The wheels of this toy car pull off for service, and this piece stays on the axle to drive them. Measure z from the wheel's middle plane toward the car, in mm.

The steel axle is 3.0 in diameter and comes from the car's side. It ends at z 7.5 and is knurled from z 8 to 19.5. A fixed bearing ends at z 21.4. The wheel's hub has a hexagon socket from z 1.2 to 21: 6.6 across flats at z 21, narrowing 0.6° a side, with a wider mouth of 7.6 over the last 1.2. A 2.3 × 8 thread-forming screw holds the wheel; it comes from outside and its point, which is 1.8 long, reaches z 6.8.

The piece passes on up to 0.1 N m, and a knock of 50 N under the wheel. It is fitted once with a hand press, to a depth that must repeat without a gauge. We need 400,000 a year.

The piece has to grip steel by a press fit and hold a screw at its other end, and both stretch it. Nylon, PA6, bears that without cracking, and injection moulding suits the number.

Outside it is a plain hexagon, 6.4 mm across flats at the car's end and tapered 0.6° a side like the socket, which leaves 0.1 mm a side over about 18 mm, up to the socket's wider mouth. That length carries the knock.

The axle's bore is 2.92 mm for 12 mm, so the knurl bites along its full length. Its floor at z 7.5 stops the axle and sets the depth. The first 1.5 mm is opened to 3.2 mm as a lead-in.

From the outer end a 1.9 mm pilot takes the wheel screw, which goes in 5.6 mm and ends 0.7 mm short of the axle. Less 0.3 mm of lead-in and the screw's point, its full thread holds over about 3.5 mm. The mould is fed on a flat at the wide end, where the socket's mouth leaves room for the scar.

The part in OpenSCAD (millimetres):

```openscad
// Hex drive.

$fn = 96;

TRACK = 140;
RIB_DRAFT = 0.6;
PILOT_D = 1.9;
HUB_WALL = 1.2;
HEX_TO = 21.0;
DRIVE_AF = 6.4;
AXLE_D = 3.0;
AXLE_X = 26.5;
AXLE_L = 36.0;
PRESS_BORE = 2.92;
DRIVE_GRIP = 12.0;  // the length of axle that the hex drive is pressed on, until the axle meets the floor of its bore
eps = 0.01;

function lean(height, draft) = abs(height) * tan(draft);

function corner_radius(across_flats) = across_flats / 2 / cos(30);

// A round of diameter d at start, narrowing by the draft toward end.
module boss(d, start, end, draft = 0) {
    length = abs(end - start);
    translate([0, 0, start])
        rotate([end < start ? 180 : 0, 0, 0])
            cylinder(h = length, r1 = d / 2, r2 = d / 2 - lean(length, draft));
}

// A cored hole with a lead-in at its mouth.
module pilot(start, end, d = PILOT_D, draft = RIB_DRAFT) {
    way = sign(end - start);
    boss(d, start, end, draft);
    boss(d + 0.6 + 2 * eps, start - way * eps, start + way * 0.4, 45);
}

// The hexagon, narrowing by the draft from HEX_TO down to HUB_WALL.
module hexagon(across_flats) {
    length = HEX_TO - HUB_WALL;
    translate([0, 0, HUB_WALL])
        rotate(30)
            cylinder(
                h = length,
                r1 = corner_radius(across_flats - 2 * lean(length, RIB_DRAFT)),
                r2 = corner_radius(across_flats),
                $fn = 6
            );
}

module axle_seat() {
    seat = TRACK / 2 - AXLE_X - AXLE_L;
    pilot(HEX_TO, seat + DRIVE_GRIP, AXLE_D + 0.2);
    boss(PRESS_BORE, seat + DRIVE_GRIP + eps, seat);
}

difference() {
    hexagon(DRIVE_AF);
    axle_seat();
    pilot(HUB_WALL, HEX_TO / 2);
}
```
